At the end of a row of AA cells in a toy, this part presses on one cell and passes its current, 0.7 A running and 2.4 A at the peak, to a soldered wire. Measured from the middle of the cell's length, its slot in the plastic bay lies from 26.75 to 27.2 mm out; it is 12.1 mm wide, starts 1 mm above the bay's floor and is open at the top, with the door 16 mm above the floor. The cell is 49.5 to 50.5 mm long, and its axis lies 7.15 mm above the floor. At plus ends, two ribs 5.9 mm apart reach in to 24.1 mm and stop a reversed cell's flat end, which must not touch the contact. A 3.6 mm slot leads through the 1.3 mm floor to the wire. We need 400,000 a year.

Spring and conductor can be one piece, stamped from 0.25 mm stainless spring steel 301 and nickel finished for soldering. The plate is 12 mm wide and 14.9 high. A barb of 0.25 mm on each edge bites into the slot's ends, so nothing else need hold it.

The tongue is cut from the plate itself, 4.6 mm wide to pass between the ribs and 8.4 long. With a 50.3 mm cell it is pushed back 0.8 mm, which gives 3EIδ/L³, about 5 N; a 49.5 mm cell still gets about half. Free, its tip stands 24.35 mm from the middle, 0.25 behind the ribs' faces, so a reversed cell stops short of it. A tail 3 mm wide runs 6 mm down through the floor, with a 1.2 mm hole for the wire.

The model, in build123d:

```python
"""End contact, its tongue drawn as a 50.3 mm cell holds it. Stamp it with the tip 0.8 mm further toward the cell: a bend of about 18 degrees, not 12.

y rises from the bay's floor; z runs toward the cell from the plate's back, which lies 27.1 mm from the middle of the cell's length.
"""

import math
from build123d import *

CELL_PITCH = 14.6
STRIP, CONTACT_WIDTH, CONTACT_FOOT, CONTACT_TOP, CONTACT_CORNER, TAIL, TAIL_HOLE_D = 0.25, 12, 1, 15.9, 0.5, (3, 6), 1.2
TONGUE_WIDTH, TONGUE_ROOT, TONGUE_LENGTH, TONGUE_ANGLE, TONGUE_BEND_R, TONGUE_SLOT, TONGUE_RELIEF = 4.6, 13.6, 8.4, 12, 1, 1, 0.5
BARB, BARB_Z = 0.25, (3, 5, 5.5)  # bites into the end of its slot: foot, tip, shoulder


def contact_width(tongues):
    return CONTACT_WIDTH + (tongues - 1) * CELL_PITCH


def tongue_places(tongues):
    return [0] if tongues == 1 else [-CELL_PITCH / 2, CELL_PITCH / 2]


def barb(tongues):
    half = contact_width(tongues) / 2
    return list(zip((half, half + BARB, half), BARB_Z))


tongues = 1

bend, slot_end = math.radians(TONGUE_ANGLE), TONGUE_ROOT - TONGUE_LENGTH - TONGUE_SLOT
straight = TONGUE_LENGTH - bend * (TONGUE_BEND_R + 0.5 * STRIP)
axis = Axis((0, TONGUE_ROOT, STRIP + TONGUE_BEND_R), (-1, 0, 0))
with BuildPart() as plate:
    with BuildSketch():
        with Locations((0, (CONTACT_FOOT + CONTACT_TOP) / 2)):
            RectangleRounded(contact_width(tongues), CONTACT_TOP - CONTACT_FOOT, CONTACT_CORNER)
        for s in (1, -1):
            Polygon(*[(s * x, z) for x, z in [*barb(tongues), (0, BARB_Z[2]), (0, BARB_Z[0])]][::s], align=None)
        if tongues == 1:  # solder tail
            with Locations((0, CONTACT_FOOT - TAIL[1] / 2 + 1)):
                RectangleRounded(TAIL[0], TAIL[1] + 2, CONTACT_CORNER)
            with Locations((0, CONTACT_FOOT - TAIL[1] + TAIL[0] / 2)):
                Circle(TAIL_HOLE_D / 2, mode=Mode.SUBTRACT)
        with Locations(*((x, (TONGUE_ROOT + TONGUE_RELIEF + slot_end) / 2) for x in tongue_places(tongues))):
            Rectangle(TONGUE_WIDTH + 2 * TONGUE_SLOT, TONGUE_ROOT + TONGUE_RELIEF - slot_end, mode=Mode.SUBTRACT)
        with Locations(*((x, TONGUE_ROOT + TONGUE_RELIEF) for x in tongue_places(tongues))):
            Rectangle(TONGUE_WIDTH, 2 * TONGUE_RELIEF)
    extrude(amount=STRIP)
    for x in tongue_places(tongues):
        with BuildSketch(Plane((x, TONGUE_ROOT, STRIP / 2), x_dir=(1, 0, 0), z_dir=(0, -1, 0))) as root:
            Rectangle(TONGUE_WIDTH, STRIP)
        revolve(axis=axis, revolution_arc=TONGUE_ANGLE)
        extrude(root.sketch.face().rotate(axis, TONGUE_ANGLE), amount=straight)

result = plate.part
```
